- Carries a stepper motor at the end of an arm, in line with a driven shaft.
- Datum: the motor axis and the plane of the arm's end.
- Arm end: 15 x 43 mm, centred 34.5 mm from the axis. It has M5 threads 14 mm either side of its middle, and slip-fit holes for 4 mm dowels 6 mm either side.
- Motor: NEMA 23, 56.4 mm square, pilot 38.1 mm across and 1.6 mm high, holes on a 47.14 mm square. The shaft stands out 20.6 mm.
- Coupling hub on the motor shaft: 30 mm across. On one axis it spans 12 to 1 mm before the arm's end, on the other 6 mm before to 5 mm past it. The shaft must fill at least 9 mm of it.
- Load: 2 N m of torque and 1.1 kg of overhanging motor.
- The motor must come off for repair with the plate in place.
- 1,000 a year.

Thickness is set by the coupling. At 10 mm the shaft tip lies 10.6 mm before the arm's end. It fills 9.6 mm of one hub and all of the other, so one plate suits both axes.

I mill it from aluminium flat bar. At 1,000 a year a casting would still need the same bores machined.

The bore is 38.14 mm, 0.04 mm over the pilot, so the pilot centres the motor. It runs straight through, leaving 4 mm round the 30 mm hub that enters it.

Two pressed dowels place the plate on the arm, and the M5 screws only clamp. The dowels are 12 mm apart, so 2 N m puts 2,000 / 12 = 167 N on each, or 13 MPa in shear.

The M5 heads are sunk beside the motor's outline, where a key reaches them. Four M4 threads go right through the plate, and the motor's screws enter from its own flange.

CAD program (FreeCAD, mm):

```python
"""Motor plate. The motor axis is z and x runs toward the arm; the arm's end lies at z = 77, the motor's face at z = 87."""

import FreeCAD as App
import Part
from FreeCAD import Vector

BACK = Vector(0, 0, -1)
BOTH = (1, -1)
CLEAR = {3: 3.4, 4: 4.5, 5: 5.5, 6: 6.6}
AXIS_TO_END = 27
DOWEL_PRESS = 3.98
NEMA23_W = 56.4
NEMA23_HOLES = 47.14
NEMA23_PILOT = 38.1
ARM_T, MOUNT_AT, MOUNT_T, MOUNT_SCREW_OUT = 15, 77, 10, 14
MOUNT_DOWEL_OUT = 6
EDGE = 0.5


class Holes:
    """Like holes: their mouths and direction, diameter, depth, and counterbore (diameter, depth) or countersink."""

    def __init__(self, name, at, way, d, depth, sink=None, cone=0):
        self.name = name
        self.at = at
        self.way = way
        self.d = d
        self.depth = depth
        self.sink = sink
        self.cone = cone


def drill(piece, *groups):
    """Cuts the holes into the piece and returns it."""
    for h in groups:
        for p in h.at:
            piece = piece.cut(Part.makeCylinder(h.d / 2, h.depth, p, h.way))
            if h.sink:
                piece = piece.cut(Part.makeCylinder(h.sink[0] / 2, h.sink[1], p, h.way))
            if h.cone:
                piece = piece.cut(Part.makeCone(h.cone / 2, h.d / 2, (h.cone - h.d) / 2, p, h.way))
    return piece


ARM_MID = AXIS_TO_END + ARM_T / 2
MOTOR_AT = MOUNT_AT + MOUNT_T
MOUNT_BORE = NEMA23_PILOT + 0.04  # NEMA 23 pilot
MOUNT_HOLES = [
    Holes("arm screws", [Vector(ARM_MID, s * MOUNT_SCREW_OUT, MOTOR_AT) for s in BOTH], BACK, CLEAR[5], MOUNT_T, sink=(9.5, 5.2)),
    Holes("NEMA 23 threads", [Vector(i * NEMA23_HOLES / 2, k * NEMA23_HOLES / 2, MOTOR_AT) for i in BOTH for k in BOTH], BACK, 4, MOUNT_T),
    Holes("dowels", [Vector(ARM_MID, s * MOUNT_DOWEL_OUT, MOTOR_AT) for s in BOTH], BACK, DOWEL_PRESS, MOUNT_T)]

plate = Part.makeBox(NEMA23_W / 2 + AXIS_TO_END + ARM_T, NEMA23_W, MOUNT_T,
                     Vector(-NEMA23_W / 2, -NEMA23_W / 2, MOUNT_AT))
plate = plate.makeFillet(1, [e for e in plate.Edges if e.BoundBox.ZLength > MOUNT_T / 2])
plate = drill(plate, Holes("pilot bore", [Vector(0, 0, MOTOR_AT)], BACK, MOUNT_BORE, MOUNT_T, cone=MOUNT_BORE + 2 * EDGE), *MOUNT_HOLES)

result = plate
Part.show(result)
```
